A delivery robot has a plastic block low in each end of its base, and this part backs it against kicks and hard docking. Measure from the block's flat back face and from the top of the steel floor plate. The floor is 4 mm thick and has a slot of 30.4 x 4.4 mm, its length square to the block and its middle 22.5 mm behind the face. The block stands 96 mm high. A horizontal plate 74 to 78 mm above the floor is cut away to 45 mm behind the face. The worst docking push is 210 N on each part, up to 56 mm above the floor. Two stand behind each block, which makes 480 a year, in dry indoor air.

The push bends an upright about its foot, so an upright plate in line with the push is the stiffest simple shape. I laser cut it from 4 mm S235, which fits the slot and welds to the steel floor.

A tab 30 mm long drops 3 mm into the slot, so it locates the part and stays clear of the floor's underside. The moment is 210 x 56 = 11.8 N m. Even if only the 30 mm tab carried it, the section of 4 x 30² / 6 = 600 mm³ would see 20 MPa.

The front edge stands 0.3 mm behind the block, so it backs the block without pushing it out of place. It rises 84 mm, above the highest load. Above the first 8 mm, the back edge slopes from the full 44.7 mm to 12 mm at the top, as the moment falls with height. The slope also keeps it clear of the cut-away plate. The upper corners have 3 mm radii.

CAD program (FreeCAD, mm):

```python
"""Gusset. The block's back face is at x = 335, and the top of the floor at z = 26."""

import math
import FreeCAD as App
import Part
from FreeCAD import Vector

RIGHT = Vector(0, 1, 0)
SEAM = 0.3  # gap between the front edge and the block
STEEL = 4
FLOOR_Z = 22
FLOOR_TOP = FLOOR_Z + STEEL
TAB_L = 30
GUSSET_X = 290
GUSSET_Z = 110
BEZEL_X = 335


def outline(points, y):
    """A face at y through the corners (x, z) or (x, z, radius)."""
    spots, rounds = [Vector(p[0], y, p[1]) for p in points], []
    for k, point in enumerate(points):
        corner, radius = spots[k], point[2] if len(point) > 2 else 0
        if not radius:
            rounds.append((corner, corner, corner))
            continue
        back = (spots[k - 1] - corner).normalize()
        ahead = (spots[(k + 1) % len(spots)] - corner).normalize()
        half = back.getAngle(ahead) / 2
        leg = radius / math.tan(half)
        crown = (back + ahead).normalize() * (radius / math.sin(half) - radius)
        rounds.append((corner + back * leg, corner + crown, corner + ahead * leg))
    edges = []
    for (start, middle, end), following in zip(rounds, rounds[1:] + rounds[:1]):
        if (end - start).Length > 1e-6:
            edges.append(Part.Arc(start, middle, end).toShape())
        if (following[0] - end).Length > 1e-6:
            edges.append(Part.LineSegment(end, following[0]).toShape())
    return Part.Face(Part.Wire(edges))


def along_y(points, y0, y1):
    """Extrudes an outline in (x, z)."""
    return outline(points, y0).extrude(RIGHT * (y1 - y0))


GUSSET_TAB = (GUSSET_X + BEZEL_X) / 2

edge, (x0, x1) = BEZEL_X - SEAM, (GUSSET_TAB + i * TAB_L / 2 for i in (-1, 1))
gusset = along_y([(GUSSET_X, FLOOR_TOP), (x0, FLOOR_TOP), (x0, FLOOR_Z + 1), (x1, FLOOR_Z + 1), (x1, FLOOR_TOP), (edge, FLOOR_TOP),
                  (edge, GUSSET_Z, 3), (edge - 12, GUSSET_Z, 3), (GUSSET_X, FLOOR_TOP + 8, 3)], -STEEL / 2, STEEL / 2)

result = gusset
Part.show(result)
```
